Two telescoping tubes reach down into a reagent bottle, and this bush seals the joint between them. When the liquid has fallen below the joint, a leak there would draw air into the dose.

Z 0 is the lower end of the outer tube, which is 7 mm outside and 5.2 inside. The bush fixes itself on that end. The inner tube is 5 mm outside and comes out below. Users push and pull it by hand to suit bottles 140 to 200 mm deep; after that it must hang where it was left. It weighs about 3 g.

The bush goes through a bottle neck of 30 mm bore together with the tubes. It stands in water, ethanol, bleach or dilute acid all the time, at 10 to 30 °C. Quantity: 8,000 a year.

The bush needs a firm grip on one tube and a light, sliding one on the other, so it has two separate zones. It is injection moulded in ETFE, which resists the reagents and is springy enough for a lip.

The upper zone is a socket of 6.8 mm mean bore, 0.2 under the outer tube, with a widened mouth. The tube is pushed in until it meets a ledge at Z 0.

Below the ledge hangs a slimmer sleeve, 6.4 mm across at its end, with a lip of 4.8 mm bore. It is 0.2 mm under the inner tube. The lip touches over less than 1 mm of length, so the tube slides by hand, yet friction easily carries its 0.03 N of weight. Because the sleeve stands free of the socket, it can stretch without loosening the grip above. The bore opens to 5.4 mm on both sides of the lip and leads the tube in.

At 9 mm across and 12 long, the bush passes the neck easily.

The part in build123d (millimetres):

```python
"""Slide bush. On the filling tube's foot; the extension slides airtight in its lip"""

from build123d import *

SNUG = 0.2
FILLING_TUBE = (7, 0.9)
INNER_TUBE = (5, 0.75)


def spin(*points, start=0, arc=360, mode=Mode.ADD):
    """Revolves an outline of (r, z) about Z; (r, z, R) rounds that corner."""
    with BuildSketch(Plane.XZ.rotated((0, 0, start))) as outline:
        Polygon(*[p[:2] for p in points], align=None)
        for p in points:
            if len(p) == 3:
                fillet(outline.vertices().sort_by_distance(p[:2])[0], p[2])
    return revolve(outline.sketch, Axis.Z, arc, mode=mode)


socket, lip = (FILLING_TUBE[0] - SNUG) / 2, (INNER_TUBE[0] - SNUG) / 2
with BuildPart() as bush:
    spin((lip + 0.3, -4), (lip, -3.5), (lip, -3.1), (lip + 0.3, -2), (lip + 0.35, 0), (socket - 0.04, 0), (socket + 0.04, 7), (socket + 0.3, 8),
         (socket + 1.1, 8), (socket + 1, -0.6), (lip + 1, -1.6), (lip + 0.8, -4))

result = bush.part
```
